Two packs of these sheets, each 49 mm long, carry the magnets of an eight-pole servo rotor and pass 12 N m at peak to its shaft at 2500 rpm. The packs are pressed warm onto a seat 22.05 mm across with a keyway 5 wide, its floor 9.5 from the axis; the magnets, each spanning 41.5°, are bonded outside at a radius of 19.2. One pack's poles must stand 7.5° from the other's for smooth running, with the same sheet in both. Each sheet has to come out of the 46 mm disc left by the stator sheet's bore, and must hold to the next without other parts; 1.94 million a year.

Stamped from 0.5 mm M400-50A, the sheet uses the disc that the stator leaves, so both come from one die. Four half-sheared pegs at a radius of 15.5 press into the next sheet and make a pack.

A full punched bore with this interference would strain the whole ring. Instead the sheet bears on six lands, 1 mm wide and 0.5 high, on a 21.99 mm circle. They are 0.06 tight; their tips yield and centre the pack.

A tab 4.9 wide enters the keyway with 0.2 left below it, and backs up the press fit. The poles stand 3.75° off this tab. Turn the second pack over and its poles stand 3.75° off on the other side, which gives the 7.5° with no second sheet.

Outside, eight ribs 1 wide and 0.6 high space the magnets while the bond cures.

The part in CadQuery (millimetres):

```python
"""Rotor lamination."""

import math
import cadquery as cq

SHEET_T = 0.5
LOCK_D, LOCK_H, LOCK_GRIP = 2, 0.3, 0.02  # half-sheared pegs, by which the die interlocks the sheets into packs
ROTOR_LOCKS = (15.5, 4, 45)
POLES, SKEW = 8, 7.5
ROTOR_D, ROTOR_RIB_W, ROTOR_RIB_H = 38.4, 1, 0.6
ROTOR_PRESS, BALANCE_PRESS = 0.06, 0.05  # the packs are pressed on warm, the rings cold
LANDS, LAND_W, LAND_H = 6, 1, 0.5  # the sheets' bore bears on narrow lands, whose tips yield to the shaft and centre the pack
CORE_KEY_W, CORE_KEY_DEPTH, CORE_KEY_PLAY = 5, 1.5, 0.1  # the sheets' tab in the shaft
CORE_SEAT_D = 22
CORE_SEAT = CORE_SEAT_D + BALANCE_PRESS
ROTOR_BORE = CORE_SEAT - ROTOR_PRESS


def polar(r, degrees):
    return r * math.cos(math.radians(degrees)), r * math.sin(math.radians(degrees))


def lock_places(radius, count, first):
    return [polar(radius, first + 360 / count * k) for k in range(count)]


def rotor_blank():
    """The poles stand half the skew off the tab, so the second row is the same pack turned over."""
    bore = ROTOR_BORE / 2
    relief = 360 / LANDS - math.degrees((LAND_W + 2 * LAND_H) / bore)
    inner, outer = bore - LAND_H, bore + LAND_H

    blank = cq.Workplane("XY").circle(ROTOR_D / 2).circle(bore).extrude(SHEET_T)
    ribs = (  # ribs that space the magnets
        cq.Workplane("XY")
        .polarArray(ROTOR_D / 2, 180 / POLES - SKEW / 2, 360, POLES)
        .rect(2 * ROTOR_RIB_H, ROTOR_RIB_W)
        .extrude(SHEET_T)
    )
    blank = blank.union(ribs)

    slot = (  # reliefs between the lands; the tab stands in the first
        cq.Workplane("XY")
        .moveTo(*polar(inner, -relief / 2))
        .threePointArc((inner, 0), polar(inner, relief / 2))
        .tangentArcPoint(polar(outer, relief / 2), relative=False)
        .threePointArc((outer, 0), polar(outer, -relief / 2))
        .tangentArcPoint(polar(inner, -relief / 2), relative=False)
        .close()
        .extrude(SHEET_T)
    )
    for k in range(LANDS):
        blank = blank.cut(slot.rotate((0, 0, 0), (0, 0, 1), 360 / LANDS * k))

    tab = (
        cq.Workplane("XY")
        .box(2 * CORE_KEY_DEPTH, CORE_KEY_W - CORE_KEY_PLAY, SHEET_T, centered=(False, True, False))
        .translate((CORE_SEAT_D / 2 - CORE_KEY_DEPTH + 2 * CORE_KEY_PLAY, 0, 0))
    )
    return blank.union(tab)


locks = lock_places(*ROTOR_LOCKS)
sockets = cq.Workplane("XY").pushPoints(locks).circle(LOCK_D / 2).extrude(LOCK_H)
pegs = (
    cq.Workplane("XY")
    .workplane(offset=SHEET_T)
    .pushPoints(locks)
    .circle((LOCK_D + LOCK_GRIP) / 2)
    .extrude(LOCK_H)
)

result = rotor_blank().cut(sockets).union(pegs)
```
